Tyre for the driven wheel of a 350 g indoor toy.

- Wheel rim: 19.2 mm diameter, 6 mm wide, with a bead 0.5 mm high round its middle. On one half of its width are four ribs, 1.6 mm wide and 0.7 mm high, at equal spacing.
- Rolling diameter: 24 mm, which sets the toy's speed.
- The wheel turns at 123 rpm on hard floors. It normally carries about 1 N; when a child leans on the toy the tyre must give by 1 mm before a skid takes over.
- A shove puts 15 N along the floor on each tyre. It must neither creep round the rim nor walk off it.
- 200,000 a year.

Grip and 1 mm of give call for a soft, thick ring: TPE, about 2.4 mm thick on the rim. It is injection moulded, and it is elastic enough to be stripped off a core that has the bead's shape.

It is moulded 3% small in the bore, 18.6 mm instead of 19.2, so it holds itself on the rim and needs no glue. A groove inside fits the bead and stops it from walking sideways. Four pockets fit the rim's ribs and carry the 15 N, which the stretch alone might let slip.

The tread is slightly crowned, with 24 shallow grooves across it, 0.4 mm deep. The mould parts round the crown.

The stretch widens the outside too, so the tyre is moulded 23.5 mm across; on the rim that gives 24 mm and a thickness of 2.4 mm. Moulded 24 mm across, it would come to about 24.5 mm on the rim and be 2.65 mm thick there: the toy would run 2% fast, and the tyre would give 1.25 mm before the skid takes over, not 1 mm.

CAD program (CadQuery, mm):

```python
"""Tyre."""

import math
import cadquery as cq

X = cq.Vector(1, 0, 0)
Z = cq.Vector(0, 0, 1)
DRAFT = 0.7  # degrees, for a rib that is given no other; those on the rim have 1
WHEEL_R = 12
WHEEL_W = 6
TYRE_T = 2.4
TREADS = 24
TYRE_STRETCH = 0.03
MOULDED_R = WHEEL_R - 0.25  # the stretch onto the rim widens it to WHEEL_R


def tan(degrees):
    return math.tan(math.radians(degrees))


def rib(at, way, across, wide, thick, length, draft=DRAFT):
    """A flat bar from this point; it narrows along its length by the draft."""
    plane, less = cq.Plane(origin=at, xDir=across, normal=way), 2 * length * tan(draft)
    return (
        cq.Workplane(plane)
        .rect(wide, thick)
        .workplane(offset=length)
        .rect(wide - less, thick - less)
        .loft(ruled=True)
    )


RIM_R, BEAD = WHEEL_R - TYRE_T, 0.5


def rim_line(r):
    """The rim from face to face, with the bead that keeps the tyre from walking off."""
    return [(r, -WHEEL_W / 2), (r, -0.4 - BEAD), (r + BEAD, -0.4), (r + BEAD, 0.4), (r, 0.4 + BEAD), (r, WHEEL_W / 2)]


def rim_keys(grow=0.0):
    """Ribs on the rim that drive the tyre."""
    key = rib((RIM_R, 0, 0), -Z, X, 1.4 + 2 * grow, 1.6 + 2 * grow, WHEEL_W / 2, 1)
    return [key.rotate((0, 0, 0), (0, 0, 1), 45 + 90 * k) for k in range(4)]


half, bore = WHEEL_W / 2, RIM_R * (1 - TYRE_STRETCH)
tyre = (
    cq.Workplane("XZ")
    .polyline([
        (MOULDED_R - 0.6, -half),
        (MOULDED_R - 0.05, 0.8 - half),
        (MOULDED_R, 0),
        (MOULDED_R - 0.05, half - 0.8),
        (MOULDED_R - 0.6, half),
        *rim_line(bore)[::-1],
    ])
    .close()
    .revolve(360, (0, 0, 0), (0, 1, 0))
)
treads = (
    cq.Workplane("XY")
    .polarArray(MOULDED_R + 0.3, 180 / TREADS, 360, TREADS)
    .circle(0.7)
    .extrude(half, both=True)
)
tyre = tyre.cut(treads)
for key in rim_keys(0.03):
    tyre = tyre.cut(key)

result = tyre
```
